This contact pin carries current from a cable plug to a soldered lead inside a servo motor. It is moulded into a plastic floor 2.3 to 2.4 mm thick; from the floor's inner face, z = 0, the plug needs a round pin of 1.0 mm that reaches z = 4.8, and on the lead's side there is 3 mm of room for a joint with a stranded conductor of up to 0.7 mm. The load is 1.5 A continuous and 6.5 A crest, neighbouring pins stand as close as 2.6 mm, and plugging must not push the pin out. Each motor has six, so 240,000 are made a year.

At 240,000 a year a small round part with steps is best headed from wire, with no chips. Brass C260 forms well cold and conducts well enough: 1.5 A in a 1 mm pin is 1.9 A/mm². Gilding over nickel protects the contact.

The first blow extrudes the pin. The second upsets a collar, 2 mm across and 0.5 mm high, and sinks the solder cup. The collar lies inside the plastic and takes the plugging force; at the closest spacing, 0.6 mm of plastic remains between two collars.

The cup is 1.5 mm outside with a 0.8 mm bore, so the conductor slips in with room for solder. It projects 2.5 mm from the floor but is only 2.2 mm deep, which keeps the joint clear of the moulding. The pin's tip tapers to 0.5 mm to find its socket.

CAD program (build123d, mm):

```python
"""Power pin. z = 0 is the top of the collar, which lies 1.4 mm from the floor's inner face toward the plug."""

from build123d import *

POWER_PIN = (1, 2, 0.5, 3.4, 3.4)  # pin, collar across and high, tail, length above the collar
CUP_D, CUP_BORE, CUP_DEPTH = 1.5, 0.8, 2.2  # the power pin's tail is a solder cup


def section(points):
    """Half a section through the axis, from (radius, z) or (radius, z, corner radius)."""
    with BuildSketch() as outline:
        Polygon(*[p[:2] for p in points], align=None)
        for r, z, radius in (p for p in points if len(p) == 3):
            fillet(outline.vertices().sort_by_distance((r, z, 0))[0], radius)
    return Plane.XZ * outline.sketch


def pin_profile(d, collar_d, collar_h, tail, length):
    """z = 0 is the top of the collar, which anchors the pin in its receptacle."""
    return [(0, -collar_h - tail), (d / 2, -collar_h - tail), (d / 2, -collar_h), (collar_d / 2, -collar_h), (collar_d / 2, 0), (d / 2, 0), (d / 2, length - d / 2), (d / 4, length), (0, length)]


CUP_MOUTH = -sum(POWER_PIN[2:4])
POWER_PIN_OUTSIDE = [(CUP_D / 2, CUP_MOUTH), (CUP_D / 2, -POWER_PIN[2]), *pin_profile(*POWER_PIN)[3:]]
POWER_PIN_CUP = [(0, CUP_MOUTH + CUP_DEPTH), (CUP_BORE / 2, CUP_MOUTH + CUP_DEPTH), (CUP_BORE / 2, CUP_MOUTH)]
points = [*POWER_PIN_CUP, *POWER_PIN_OUTSIDE]

with BuildPart() as body:
    revolve(section(points), Axis.Z)

result = body.part
```
